- The front half of a small video monitor's case. It frames and locates the display.
- Datum: middle of the case on its seam; x right, y up, z to the viewer.
- Back half: rim 130 × 101 mm, corner radius 7. Screws of 2 mm come through it at (±58, ±43.5).
- Display: 105.5 × 67.2 × 3 mm, centred at (-3, 1.5), back face at z = 2.4. Visible area 95 × 54 mm, centred at (-3, 4). A 21 mm wide flex tail leaves its lower edge at x = -17.
- Keys, from a rubber mat at x = 57: one round, 6 mm, at y = 20; below it four ovals, 7 × 4.5 mm, at 10.6 mm pitch.
- Carried about outdoors; the screen must stay readable from the side.
- 30,000 a year.

This is an ABS moulding, drawn straight off its core. It is 7 mm deep with a 1.6 mm wall, so the 3 mm panel lies against the inside of the face with its back at z = 2.4.

The window is 95.5 × 54.5 mm, just clear of the visible area. A shallow bevel 4.5 mm wide surrounds it, so the frame hides little of the picture from the side.

Low ribs stand round the panel with 0.15 mm of slack and place it while its tape grips. They leave the corners free, and the lower rib is broken for the flex tail.

The key openings are 0.25 mm larger than the keys all round, so the rubber does not stick. Four bosses in the corners take the screws from behind and keep the face free of heads.

The part in FreeCAD (millimetres):

```python
"""Monitor front."""

import math
import FreeCAD as App
import Part
from FreeCAD import Vector

DRAFT = 1
SCREW_PILOT = 1.6
BOSS = 4.4
MONITOR = (130, 101)
MONITOR_R = 7
MONITOR_FRONT = 7
MONITOR_WALL = 1.6
WINDOW, WINDOW_AT, BEZEL, PANEL = (95.5, 54.5), (-3, 4), 4.5, (105.5, 67.2, 3)
PANEL_AT, TAIL_X, TAIL_WIDE = (WINDOW_AT[0], WINDOW_AT[1] - 2.5), -17, 21
KEY_X, KEY_Y, KEY_PITCH, KEYS, KEY, POWER_KEY = 57, 20, 10.6, 5, (7, 4.5), 6
MONITOR_SCREWS = [(-58, 43.5), (58, 43.5)]


def lean(height, draft=DRAFT):
    return abs(height) * math.tan(math.radians(draft))


def post(d, root, tip, at=(0, 0), draft=DRAFT):
    """A boss, or the hole of a core pin, along z: d across at its tip, wider at its root."""
    return Part.makeCone(d / 2 + lean(tip - root, draft), d / 2, abs(tip - root), Vector(*at, root), Vector(0, 0, tip - root))


def frame(x0, x1, y0, y1, z, r=0, inset=0):
    """A level rectangle with round corners."""
    x0, x1, y0, y1 = x0 + inset, x1 - inset, y0 + inset, y1 - inset
    if not r:
        return Part.makePolygon([Vector(x0, y0, z), Vector(x1, y0, z), Vector(x1, y1, z), Vector(x0, y1, z), Vector(x0, y0, z)])
    r -= inset
    centres = [(x1 - r, y1 - r), (x0 + r, y1 - r), (x0 + r, y0 + r), (x1 - r, y0 + r)]
    arcs = [Part.makeCircle(r, Vector(x, y, z), Vector(0, 0, 1), 90 * i, 90 * i + 90) for i, (x, y) in enumerate(centres)]
    edges = []
    for arc, following in zip(arcs, arcs[1:] + arcs[:1]):
        edges += [arc, Part.makeLine(arc.valueAt(arc.LastParameter), following.valueAt(following.FirstParameter))]
    return Part.Wire(edges)


def pad(x0, x1, y0, y1, root, tip, draft=DRAFT):
    """A block, rib or pocket along z: these sizes at its root, narrower at its tip."""
    return Part.makeLoft([frame(x0, x1, y0, y1, root), frame(x0, x1, y0, y1, tip, inset=lean(tip - root, draft))], True, True)


def about(at, size, grow=0):
    return at[0] - size[0] / 2 - grow, at[0] + size[0] / 2 + grow, at[1] - size[1] / 2 - grow, at[1] + size[1] / 2 + grow


def pairs(spots):
    """These places and their mirror images across y = 0."""
    return [(x, s * y) for x, y in spots for s in (-1, 1)]


def tub(size, r, depth, edge, wall=0, draft=1.5):
    """The solid form of half a case on z = 0, or with wall the room inside it."""
    box = about((0, 0), size)
    height = depth - wall
    solid = Part.makeLoft([frame(*box, 0, r, wall), frame(*box, height, r, wall + lean(height, draft))], True, True)
    return solid.makeFillet(edge - wall, [e for e in solid.Edges if e.CenterOfMass.z > height - 0.01])


KEY_SPOTS = [(KEY_X, KEY_Y - k * KEY_PITCH) for k in range(KEYS)]
PANEL_Z = MONITOR_FRONT - MONITOR_WALL - PANEL[2]


def slot(at, length, width, z):
    """A level oval face, long in x."""
    x, y = at
    r, half = width / 2, (length - width) / 2
    a, b = Vector(x - half, y - r, z), Vector(x + half, y - r, z)
    c, d = Vector(x + half, y + r, z), Vector(x - half, y + r, z)
    return Part.Face(Part.Wire([
        Part.LineSegment(a, b).toShape(),
        Part.Arc(b, Vector(x + half + r, y, z), c).toShape(),
        Part.LineSegment(c, d).toShape(),
        Part.Arc(d, Vector(x - half - r, y, z), a).toShape(),
    ]))


def key_shapes(z, height, grow=0):
    """A round power key above four oval ones."""
    power = Part.makeCylinder(POWER_KEY / 2 + grow, height, Vector(*KEY_SPOTS[0], z))
    ovals = [slot(at, KEY[0] + 2 * grow, KEY[1] + 2 * grow, z).extrude(Vector(0, 0, height)) for at in KEY_SPOTS[1:]]
    return [power] + ovals


ceiling = MONITOR_FRONT - MONITOR_WALL
x0, x1, y0, y1 = about(PANEL_AT, PANEL, 0.15)

front = tub(MONITOR, MONITOR_R, MONITOR_FRONT, 3)
front = front.cut(tub(MONITOR, MONITOR_R, MONITOR_FRONT, 3, MONITOR_WALL))

# bosses and the panel's ribs
bosses = [post(BOSS, ceiling + 0.3, 0, at) for at in pairs(MONITOR_SCREWS)]
ribs = [pad(*box, ceiling, PANEL_Z) for box in (
    (x0 - 1.1, x0, y0 + 8, y1 - 8),
    (x1, x1 + 1.1, y0 + 8, y1 - 8),
    (x0 + 8, x1 - 8, y1, y1 + 1.1),
    (x0 + 8, TAIL_X - TAIL_WIDE / 2 - 2, y0 - 1.1, y0),
    (TAIL_X + TAIL_WIDE / 2 + 2, x1 - 8, y0 - 1.1, y0),
)]
front = front.fuse(bosses + ribs).removeSplitter()

front = front.cut([post(SCREW_PILOT - 0.1, 0, ceiling + 0.4, at, 0.7) for at in pairs(MONITOR_SCREWS)])
front = front.cut(pad(*about(WINDOW_AT, WINDOW, BEZEL), MONITOR_FRONT, ceiling + 0.8, draft=80))
front = front.cut(Part.makeBox(*WINDOW, MONITOR_FRONT, Vector(WINDOW_AT[0] - WINDOW[0] / 2, WINDOW_AT[1] - WINDOW[1] / 2, 0)))
front = front.cut(key_shapes(ceiling, MONITOR_WALL, 0.25))
front = front.cut(pad(-24, 24, -47, -41, MONITOR_FRONT, MONITOR_FRONT - 0.3))  # a shallow recess in the face, below the window

result = front.removeSplitter()
Part.show(result)
```
